On the upper deck of a camera drone, one part locates the battery, holds the body's top cover and carries two radio antennas. Datum: deck surface z 0, x right, y forward, in mm.
- Battery: 96 × 162 × 46, 1.3 kg, centred at x 0, y 12, lifted out upward by hand. A hard landing presses it down with 120 N.
- A strap, 20 wide and 1.2 thick, rises through the deck at x ±50.6, y 23, and goes round the battery.
- Deck holes for M3 screws from below: x ±54, at y 48 and y -45.
- Standing up from the deck: four rubber damper heads, 5.6 across and 1.2 high, at x ±36, y 6 and y -22; screw heads, 5.7 across and 1.7 high, at x ±49.6, y 97.1 and at x ±70, y 63.
- The cover's side walls have their inner faces at x ±82.0 (y 64) and ±82.5 (y -17). M3 screws come through them at z 46. Its roof is at z 58, with an opening for the battery at x ±53, y -122 to 131.
- Antennas: one each side, self-adhesive, 60 × 18, at least 20 from the battery.
- 200 a year, 0 to 40 °C.

Tray, cover brackets and antenna holders would be several pieces if moulded simply or bent. Printed in PA12 powder they are one, and 200 a year needs no tool.

The tray leaves the battery 0.5 mm of play on each side. Its walls are 1.5 mm thick and 22 mm high, so the battery stands out far enough to grip by its ends. Outside it is 100 mm wide, and the strap rises just past it. The 4 mm floor rests on the deck, which takes the landing load; three large windows lighten it, and the middle one clears the damper heads.

Two wings on each side, 2.4 mm thick, reach out to the cover's screws. Between each pair runs a 1.2 mm fin for the antenna, leaning outward by 23°. The antenna's middle is then about 28 mm from the battery.

All eight screw points have 4 mm holes for metal inserts, since threads in nylon would wear.

The part in FreeCAD (millimetres):

```python
"""Battery tray. Stands at z = 0 on the deck (the upper plate); its wings carry the cover (the upper shell), and a fin between each pair an antenna.
Heights named _Z count from the ground under the drone, 192 below the deck's surface."""

import FreeCAD as App
import Part
from FreeCAD import Vector
from math import atan, degrees, radians, tan

FRONT_Z, REAR_Z = 155, 227  # arm axes
INSERT_D, INSERT_L = 4, 5
WALL = 1.5
DRAFT = 0.75
WAIST = 84.5
WAIST_ENDS = (82, -71)
SIDE_SCREWS, SIDE_SCREW_Z = (64, -17), 238
PLATE_T = 2
BLOCK_IN = (REAR_Z - FRONT_Z - PLATE_T) / 2  # from the front arms' axis up to the deck's underside
CEILING_Z = FRONT_Z + BLOCK_IN
UPPER_DECK_Z = CEILING_Z + PLATE_T
BATTERY, BATTERY_Y, BATTERY_SEAT = (96, 162, 46), 12, 4  # eighteen 21700 cells in two layers, seven across and two along, and their board
TRAY_PLAY, TRAY_H, TRAY_SCREWS = 0.5, 22, [(54, 48), (54, -45)]
PILOT_Y = -8
ANTENNA = (1.2, 60, 18)
ANTENNA_UP = 33
FIN_T = 1.2


def both_x(points):
    return [(side * p[0], *p[1:]) for p in points for side in (1, -1)]


def rounded_box(x, y, width, length, height, radius):
    """Centred on x, y, standing at z = 0, its upright edges rounded."""
    box = Part.makeBox(width, length, height, Vector(x - width / 2, y - length / 2, 0))
    return box.makeFillet(radius, [e for e in box.Edges if e.BoundBox.ZLength > height / 2])


def windows(rows, radius, depth):
    """Rounded openings, each x, y, width, length."""
    return [rounded_box(x, y, width, length, depth, radius) for x, y, width, length in rows]


def placed(shape, placement):
    return shape.transformed(placement.toMatrix())


def parting_z(y):
    """The height at which the cover meets the body's lower shell: that of the arm axes in front and at the rear, and on a slope between."""
    return FRONT_Z + (REAR_Z - FRONT_Z) * min(max((WAIST_ENDS[0] - y) / (WAIST_ENDS[0] - WAIST_ENDS[1]), 0), 1)


def wall_inset(y, z):
    """How far the outside of the upper shell lies within the body's plan."""
    return (z - parting_z(y)) * tan(radians(DRAFT))


def wall_plane(x, y, z, out):
    """On the outside of the upper shell, over the point x, y of the plan, looking out."""
    up = Vector(0, 0, 1)
    return App.Placement(Vector(x, y, z) - out * wall_inset(y, z), App.Rotation(up.cross(out), up, out, "ZXY"))


SIDE_PLANES = [wall_plane(side * WAIST, y, SIDE_SCREW_Z, Vector(side, 0, 0)) for y in SIDE_SCREWS for side in (1, -1)]
TRAY_HALF = BATTERY[0] / 2 + TRAY_PLAY
WING_SEATS = [plane * App.Placement(Vector(0, 0, -WALL - 0.02), App.Rotation()) for plane in SIDE_PLANES]
WING_FOOT, WING_TIP = (TRAY_HALF + 14, 0), (WAIST - 2 * WALL - 1, SIDE_SCREW_Z - UPPER_DECK_Z - 4)
WING_LEAN = degrees(atan((WING_TIP[0] - WING_FOOT[0]) / WING_TIP[1]))
FINS = [
    App.Placement(Vector(0, 0, 0), App.Rotation(Vector(0, 0, 1), 90 - 90 * side))
    * App.Placement(Vector(WING_FOOT[0], 0, 0), App.Rotation(Vector(0, 1, 0), WING_LEAN))
    * App.Placement(Vector(0, 0, ANTENNA_UP), App.Rotation())
    for side in (1, -1)
]

tip_x, top = WING_TIP[0], WING_TIP[1] + 6

# tray
part = rounded_box(0, BATTERY_Y, 2 * (TRAY_HALF + WALL), BATTERY[1] + 2 * (TRAY_PLAY + WALL), TRAY_H, 4)
cavity = rounded_box(0, BATTERY_Y, 2 * TRAY_HALF, BATTERY[1] + 2 * TRAY_PLAY, TRAY_H, 2.5)
part = part.cut(cavity.translated(Vector(0, 0, BATTERY_SEAT)))
rim = max(part.Faces, key=lambda f: f.CenterOfMass.z)
mouth = min(rim.Wires, key=lambda w: w.BoundBox.DiagonalLength)
part = part.makeChamfer(0.7, mouth.Edges)

# windows in the floor, the ends and the sides
floor = windows([(0, 63, 88, 54), (0, PILOT_Y + 3, 88, 72), (0, -55.5, 88, 19)], 5, BATTERY_SEAT)
across_ends = App.Placement(Vector(0, BATTERY[1], 0), App.Rotation(Vector(1, 0, 0), 90))
ends = [placed(w, across_ends) for w in windows([(x, 12, 36, 12) for x in (-21, 21)], 4, 2 * BATTERY[1])]
across_sides = App.Placement(Vector(-BATTERY[0], 0, 0), App.Rotation(Vector(0, 1, 0), Vector(0, 0, 1), Vector(1, 0, 0), "ZXY"))
sides = [placed(w, across_sides) for w in windows([(-3, 12, 20, 12), (-31, 12, 18, 12), (79, 12, 20, 12)], 4, 2 * BATTERY[0])]
part = part.cut(floor + ends + sides).removeSplitter()

# wings
wing = [(TRAY_HALF + 1, 0), WING_FOOT, WING_TIP, (tip_x, top), (tip_x - 6, top), (TRAY_HALF + 1, TRAY_H - 2)]
wings = []
for y in SIDE_SCREWS:
    for side in (1, -1):
        outline = Part.makePolygon([Vector(side * x, y - 1.2, z) for x, z in wing + wing[:1]])
        wings.append(Part.Face(outline).extrude(Vector(0, 2.4, 0)))
part = part.fuse(wings).removeSplitter()

# antenna fins
fin_l = SIDE_SCREWS[0] - SIDE_SCREWS[1]
fin_box = Part.makeBox(FIN_T, fin_l, ANTENNA[2], Vector(-FIN_T, -fin_l / 2, -ANTENNA[2] / 2))
fins = [placed(fin_box, fin).translated(Vector(0, sum(SIDE_SCREWS) / 2, 0)) for fin in FINS]
part = part.fuse(fins).removeSplitter()

# seats of the cover's screws
boss = Part.makeCylinder(INSERT_D, INSERT_L + 4, Vector(0, 0, -INSERT_L - 4))
bore = Part.makeCylinder(INSERT_D / 2, INSERT_L + 2, Vector(0, 0, -INSERT_L - 2))
down = Vector(0, 0, -UPPER_DECK_Z)
part = part.fuse([placed(boss, seat).translated(down) for seat in WING_SEATS]).removeSplitter()
part = part.cut([placed(bore, seat).translated(down) for seat in WING_SEATS]).removeSplitter()

# posts of the tray's screws
posts, bores = [], []
for x, y in both_x(TRAY_SCREWS):
    posts.append(Part.makeCylinder(4.2, INSERT_L + 3, Vector(x, y, 0)))
    web_x = x * (TRAY_HALF + 3) / abs(x)
    posts.append(Part.makeBox(5, 6, INSERT_L + 3, Vector(web_x - 2.5, y - 3, 0)))
    bores.append(Part.makeCylinder(INSERT_D / 2, INSERT_L + 3, Vector(x, y, 0)))
part = part.fuse(posts).removeSplitter()
part = part.cut(bores).removeSplitter()

result = part
Part.show(result)
```
